- Job: the upper half of a toy's gearbox. It closes over the drive and carries the rear legs.
- Datum: centre of the rear face, on the seam; x forward, z up.
- Lower half: 34 long, rim up to 19.6 wide at x 13. It has tight 1.5 mm holes, 2.3 deep, at (8.5, ±7.3) and (19.2, ±6.6).
- Shaft: 1.2 mm, on the x axis, turning at 3,000 rpm. A 3.2 mm hub enters 1.75 deep from behind. The wheel is 10.35 across, at x 6.2 to 7.4.
- Two terminal springs, 3.5 × 7.6, lie along x at y ±6.6 around x 25.5. Wires of 1.2 mm reach them from the sides, each with a bare 0.3 mm end that spreads the coils.
- Rear legs: slots 2.27 high, at y ±(11 to 15), slide on from behind at x 10.5. Their lower jaw is at z 0.
- Chassis: its underside is at z 7, hollow round a 3 mm stud at x 20.1 that reaches down 2.6 from z 8.5.
- Two free 3 mm peg holes for other toys.
- Opened and closed by a child. 200,000 a year.

Everything here lies along one seam or points straight up, so one ABS moulding without slides does it all.

The hull has 1.2 mm walls and clears the wheel by about 0.3 mm at the top. A cross wall at x 2.4 to 3.6 and the front wall each hold half of a 1.3 mm shaft seat. Four 1.5 mm pegs, 2.2 long, close the box.

The wings span 46 mm and are 2.3 mm thick, 0.03 more than the legs' slots. They are cored to a 1.2 mm skin with a 1.3 mm rim. Ribs at y 12.2 and 15.2 keep the full height where the legs grip. Further out, at y ±18.6, stand the two bosses for other builds.

The chassis stud enters a boss that rises to z 8.5, with a fluted bore 0.06 mm tight. Slots at x 24.1 to 26.6 let the wires in to the springs.

The part in FreeCAD (millimetres):

```python
"""Wing shell."""

import math

import FreeCAD as App
import Part
from FreeCAD import Vector

WALL, RIB = 1.2, 1.0
DRAFT, RIB_DRAFT = 1.0, 0.6
PIN_D = 3.0  # the kit's system size: the chassis's stud, and pegs for the two free holes
GRIP = 0.06
CRUSH_W = 0.2
FLUTE_DEPTH = 0.15
PLAY = 0.1  # round a part that only lies in its seat
PEG_D = 1.5
PEG_L = 2.2
PEG_BOSS_D = 3.7
LEAD_IN = 0.3
OVER = 0.5  # by how much a cut or a joined feature runs past a face
SPRING_D = 3.5
SPRING_SEAT_D, SPRING_SEAT_L = SPRING_D + 2 * PLAY, 8.1  # a spring drops in free, and has room to grow by the wire
BOX_SPRING_X, BOX_SPRING_Y = 25.5, 6.6  # the middle of the seat
BOX_SADDLES, BOX_SADDLE_Y = [(20.0, 21.6), (22.5, 24.3), (28.3, 30.9)], (3.6, 12.0)
BOX_L, BOX_REACH = 34.0, 13.0  # no part of a hull lies further than the reach from the shaft
BOX_FULLNESS = 2.5  # exponent of its sections: 2 would be an ellipse
BOX_ROWS = [  # x, half width, height of the wing shell
    (-0.5, 4.9, 4.3), (2, 7.0, 5.7), (5, 8.6, 6.6), (9, 9.6, 6.9), (13, 9.8, 6.9), (17, 9.4, 6.7),
    (21, 8.5, 6.2), (25, 7.4, 5.6), (29, 6.3, 4.8), (32, 5.0, 4.0), (34.5, 3.4, 3.0)]
WING_X, WING_SPAN, WING_H, WING_R, WING_EDGE_R, WING_RIM, WING_ROOT_Y = (10.5, 22.8), 46.0, 2.3, 5.5, 0.4, 1.3, 10.4
WING_RIB_Y = [12.2, 15.2]
WING_BOSSES, WING_BOSS_H, BOSS_D = [(sum(WING_X) / 2, 18.6)], 5.0, 5.1
WING_SPOTS, WING_SPOT_D, SPOT_DEPTH = [(19.6, 12.6)], 4.0, 0.2
TOP_BOSS_X, TOP_BOSS_Z, TOP_WINDOW_X, TOP_WINDOW_R = 20.1, (4.0, 8.5), (8.4, 14.2), 0.6
POD_X, POD_R = (19.0, 30.8), 2.85  # housings of the terminal springs
BOX_SLOT_X, BOX_SLOT_Y, BOX_SLOT_R = (23.9, 26.8), (4.5, BOX_REACH), 0.8
BOX_PEGS = [(8.5, 7.3), (19.2, 6.6)]
BEARING_X, BEARING_PLAY, HUB_HOLE_D = (2.3, 3.7), 0.1, 3.8
SHAFT_D = 1.2


def outline(x, y, z, radius=0.0):
    """A rectangle at height z, with round corners if there is a radius."""
    (x0, x1), (y0, y1), r = x, y, radius
    if not r:
        return Part.makePolygon([Vector(x0, y0, z), Vector(x1, y0, z), Vector(x1, y1, z), Vector(x0, y1, z), Vector(x0, y0, z)])
    k = r * (1 - math.sqrt(0.5))
    corners = [
        (Vector(x1 - r, y0, z), Vector(x1 - k, y0 + k, z), Vector(x1, y0 + r, z)),
        (Vector(x1, y1 - r, z), Vector(x1 - k, y1 - k, z), Vector(x1 - r, y1, z)),
        (Vector(x0 + r, y1, z), Vector(x0 + k, y1 - k, z), Vector(x0, y1 - r, z)),
        (Vector(x0, y0 + r, z), Vector(x0 + k, y0 + k, z), Vector(x0 + r, y0, z))]
    edges = []
    for i, (start, middle, end) in enumerate(corners):
        edges.append(Part.Arc(start, middle, end).toShape())
        edges.append(Part.LineSegment(end, corners[(i + 1) % 4][0]).toShape())
    return Part.Wire(edges)


def pad(x, y, z0, z1, radius=0.0, draft=DRAFT):
    """Blocks from x[0] to x[1] that narrow from z0 to z1: one across the middle if y is a half width, a left and a right one if y is (from, to)."""
    by = abs(z1 - z0) * math.tan(math.radians(draft))
    spans = [y, (-y[1], -y[0])] if isinstance(y, tuple) else [(-y, y)]
    return [
        Part.makeLoft([outline(x, span, z0, radius), outline(inset(x, by), inset(span, by), z1, radius and radius - by)], True, True)
        for span in spans]


def mirrored(places):
    return sorted({(x, side * y) for x, y in places for side in (1, -1)})


def discs(places, diameter, z0, z1, draft=DRAFT):
    """Round studs at these places and at their mirror images, narrowing from z0 to z1."""
    wide = diameter / 2
    narrow = wide - abs(z1 - z0) * math.tan(math.radians(draft))
    (low, low_r), (high, high_r) = sorted([(z0, wide), (z1, narrow)])
    studs = []
    for x, y in mirrored(places):
        if draft:
            stud = Part.makeCone(low_r, high_r, high - low, Vector(x, y, low))
        else:
            stud = Part.makeCylinder(wide, high - low, Vector(x, y, low))
        # the seam faces outward, where the wall of the gearbox hides it
        stud.rotate(Vector(x, y, 0), Vector(0, 0, 1), 90 if y >= 0 else -90)
        studs.append(stud)
    return studs


def socket(x, y, pin, z0, z1):
    """A tight bore, fluted so that only four ribs are left to crush and the wall round them isn't strained."""
    bore = (pin - GRIP) / 2
    half = 45 - math.degrees(CRUSH_W / 2 / bore)

    def at(radius, angle):
        return Vector(x + radius * math.cos(math.radians(angle)), y + radius * math.sin(math.radians(angle)), z0)

    edges = []
    for turn in (0, 90, 180, 270):
        edges.append(Part.Arc(at(bore, turn - half), at(bore + FLUTE_DEPTH, turn), at(bore, turn + half)).toShape())
        edges.append(Part.Arc(at(bore, turn + half), at(bore, turn + 45), at(bore, turn + 90 - half)).toShape())
    return Part.Face(Part.Wire(edges)).extrude(Vector(0, 0, z1 - z0))


def around(middle, length):
    return middle - length / 2, middle + length / 2


def inset(span, by):
    return span[0] + by, span[1] - by


def rods(x, y, diameter):
    """Cylinders along x, at +y and -y, with their seams at the bottom."""
    return [
        Part.makeCylinder(diameter / 2, x[1] - x[0], Vector(x[1], at, 0), Vector(-1, 0, 0))
        for at in sorted({side * y for side in (1, -1)})]


def upper_half(shape):
    """What lies above the seam of the gearbox."""
    return shape.common(Part.makeBox(2 * BOX_L, 2 * BOX_REACH, BOX_REACH, Vector(-BOX_L / 2, -BOX_REACH, 0)))


def pegs(places, diameter=PEG_D, top=0.0, length=PEG_L):
    """Pegs that point down, with a lead-in."""
    return (discs(places, diameter, top, top - length + LEAD_IN, draft=0)
            + discs(places, diameter, top - length + LEAD_IN, top - length, draft=30))


def spring_lead_ins(x, y):
    """Ramps at both ends of a pair of spring seats, from their rim upward."""
    return pad(inset(x, -LEAD_IN), around(y, SPRING_D), 0, 2 * LEAD_IN, draft=30)


BOX_SPRING_SPAN = around(BOX_SPRING_X, SPRING_SEAT_L)


def box_section(x, half, high):
    """A full arch across the gearbox that starts just past the seam and leans in from there, for draft."""
    steps, lean, points = 12, math.tan(math.radians(2 * DRAFT)), []
    for step in range(steps + 1):
        cos, sin = math.cos(step * math.pi / steps), math.sin(step * math.pi / steps)
        radius = (abs(cos) ** BOX_FULLNESS + abs(sin) ** BOX_FULLNESS) ** (-1 / BOX_FULLNESS)
        z = (high + OVER) * radius * sin - OVER
        points.append(Vector(x, (half - lean * z) * radius * cos, z))
    arch = Part.BSplineCurve()
    arch.interpolate(Points=points, Parameters=[float(step) for step in range(steps + 1)])
    return Part.Wire([arch.toShape(), Part.LineSegment(points[-1], points[0]).toShape()])


def box_hull(wall=0.0):
    """The upper half of the egg-shaped gearbox, or the room inside its wall."""
    sections = []
    for k, row in enumerate(BOX_ROWS):
        before, after = BOX_ROWS[max(k - 1, 0)], BOX_ROWS[min(k + 1, len(BOX_ROWS) - 1)]
        half, high = (row[i] - wall * math.hypot(1, (after[i] - before[i]) / (after[0] - before[0])) for i in (1, 2))
        sections.append(box_section(row[0], half, high))
    hull = Part.makeLoft(sections, True, False, False, 8)
    return hull.common(pad(inset((0, BOX_L), wall), BOX_REACH, 0, BOX_REACH)[0])


def box_skin():
    """The hull with the two pods of the terminal springs."""
    pods = [upper_half(rod) for rod in rods(POD_X, BOX_SPRING_Y, 2 * POD_R)]
    return box_hull().multiFuse(pods).removeSplitter()


def box_room():
    """What the shell has inside: rear bearing wall, peg bosses, spring saddles and the seats of the shaft."""
    ribs = pad(BEARING_X, BOX_REACH, BOX_REACH, 0, draft=RIB_DRAFT)
    ribs += discs(BOX_PEGS, PEG_BOSS_D, BOX_REACH, 0, RIB_DRAFT)
    for x in BOX_SADDLES:
        ribs += pad(x, BOX_SADDLE_Y, BOX_REACH, 0, draft=RIB_DRAFT)
    room = box_hull(WALL)
    for rib in ribs:
        room = room.cut(rib)
    seats = rods(BOX_SPRING_SPAN, BOX_SPRING_Y, SPRING_SEAT_D)
    seats += spring_lead_ins(BOX_SPRING_SPAN, BOX_SPRING_Y)
    seats += rods((-OVER, WALL + OVER), 0, HUB_HOLE_D)
    seats += rods((0, BOX_L + OVER), 0, SHAFT_D + BEARING_PLAY)
    return room.multiFuse([upper_half(seat) for seat in seats]).removeSplitter()


def box_slots():
    """The two slots in which the link wires reach the springs."""
    return pad(BOX_SLOT_X, BOX_SLOT_Y, BOX_REACH, -OVER, BOX_SLOT_R)


def wing_shell_skin():
    wing = pad(WING_X, WING_SPAN / 2, 0, WING_H, WING_R)[0]
    wing = wing.makeFillet(WING_EDGE_R, [e for e in wing.Edges if e.CenterOfMass.z > WING_H - 0.01])
    pocket = Part.Face(outline(inset(WING_X, WING_RIM), inset((-WING_SPAN / 2, WING_SPAN / 2), WING_RIM), WING_H, WING_R - WING_RIM))
    pocket = pocket.extrude(Vector(0, 0, WALL - WING_H))
    kept = pad(WING_X, WING_ROOT_Y, 0, WING_H + OVER, draft=0)
    for y in WING_RIB_Y:
        kept += pad(WING_X, around(y, RIB), 0, WING_H + OVER, draft=0)
    for block in kept:
        pocket = pocket.cut(block)
    skin = wing.cut(pocket)
    skin = skin.multiFuse(discs(WING_BOSSES, BOSS_D, WALL, WING_BOSS_H))
    skin = skin.fuse(box_skin()).removeSplitter()
    skin = skin.multiFuse(discs([(TOP_BOSS_X, 0)], BOSS_D + PLAY, *TOP_BOSS_Z))
    return skin.multiFuse(pegs(BOX_PEGS)).removeSplitter()


def wing_shell_room():
    return [box_room()] + discs(WING_SPOTS, WING_SPOT_D, 0, SPOT_DEPTH, draft=0)


def wing_shell_windows():
    root, top = TOP_BOSS_Z
    windows = box_slots()
    windows += pad(TOP_WINDOW_X, (TOP_WINDOW_X[1] - TOP_WINDOW_X[0]) / 2, top, root, TOP_WINDOW_R)
    windows += discs(WING_BOSSES, PIN_D, WING_BOSS_H, WALL, draft=RIB_DRAFT)
    windows.append(socket(TOP_BOSS_X, 0, PIN_D, top, root))
    windows += discs([(TOP_BOSS_X, 0)], PIN_D + LEAD_IN, top, top - LEAD_IN, draft=40)
    return windows


part = wing_shell_skin()
for tool in wing_shell_room() + wing_shell_windows():
    part = part.cut(tool)

result = part.removeSplitter()
Part.show(result)
```
